A 90 g diaphragm pump hums inside a bedside unit, and this clamp holds it down without passing the hum to the case. The pump's body is 27 mm across and wears a sponge sleeve, 20 mm long and 2.5 mm thick; the lower half rests in a cradle of 15.1 mm radius, and two posts end level with the pump's axis, 20.3 mm to each side of it, for 2.9 mm screws with 5.6 mm heads. Seen from that axis, the case's wall is 23.6 mm away on one side and a circuit board is 20 mm above. The sleeve should be squeezed by about a third all round, and 30,000 are needed a year.

The squeeze sets the arch. With a 15.1 mm inner radius, to match the cradle, 1.6 mm is left between clamp and pump for a 2.5 mm sponge, which is squeezed by 36%. The arch is 16 mm wide, so the 20 mm sleeve stands out at both ends and the ABS never touches the pump.

It is 2 mm thick and rises 17.1 mm, which leaves 2.9 mm under the board. The flat ears sit on the posts at the axis, so the screws pull down to a hard stop and the squeeze doesn't depend on the fitter's hand. Screw heads of 5.6 mm begin 17.5 mm from the axis, just clear of the arch's foot. The ears end at 23.2 mm, inside the case's wall.

It is moulded with the parting line under the ears, a core for the arch and 1 degree of draft on the outer edges.

CAD program (CadQuery, mm):

```python
"""Pump saddle. Clamps the pump in its sleeve"""

import math

import cadquery as cq

DRAFT = 1
CLEAR = 3.3
MUFF_D = 31
MUFF_SQUEEZE = 0.4
SADDLE_W, SADDLE_T, SADDLE_SPAN, SADDLE_EAR = 16, 2, 40.6, 2.9

MUFF_R = MUFF_D / 2 - MUFF_SQUEEZE
OUTER_R = MUFF_R + SADDLE_T

# Where the outside of the arch meets the top of the ears
ear_y = math.sqrt(OUTER_R**2 - SADDLE_T**2)

# The ears run long here; the drafted outline trims them
arch = (
    cq.Workplane("YZ")
    .moveTo(-SADDLE_SPAN, 0)
    .lineTo(-SADDLE_SPAN, SADDLE_T)
    .lineTo(-ear_y, SADDLE_T)
    .threePointArc((0, OUTER_R), (ear_y, SADDLE_T))
    .lineTo(SADDLE_SPAN, SADDLE_T)
    .lineTo(SADDLE_SPAN, 0)
    .lineTo(MUFF_R, 0)
    .threePointArc((0, MUFF_R), (-MUFF_R, 0))
    .close()
    .extrude(SADDLE_W, both=True)
)

outline = cq.Sketch().rect(SADDLE_W, SADDLE_SPAN + 2 * SADDLE_EAR).vertices().fillet(2)
drafted = cq.Workplane("XY").placeSketch(outline).extrude(OUTER_R + 1, taper=DRAFT)

screw_holes = (
    cq.Workplane("XY")
    .pushPoints([(0, -SADDLE_SPAN / 2), (0, SADDLE_SPAN / 2)])
    .circle(CLEAR / 2)
    .extrude(2 * SADDLE_T, both=True)
)

result = arch.intersect(drafted).cut(screw_holes)
```
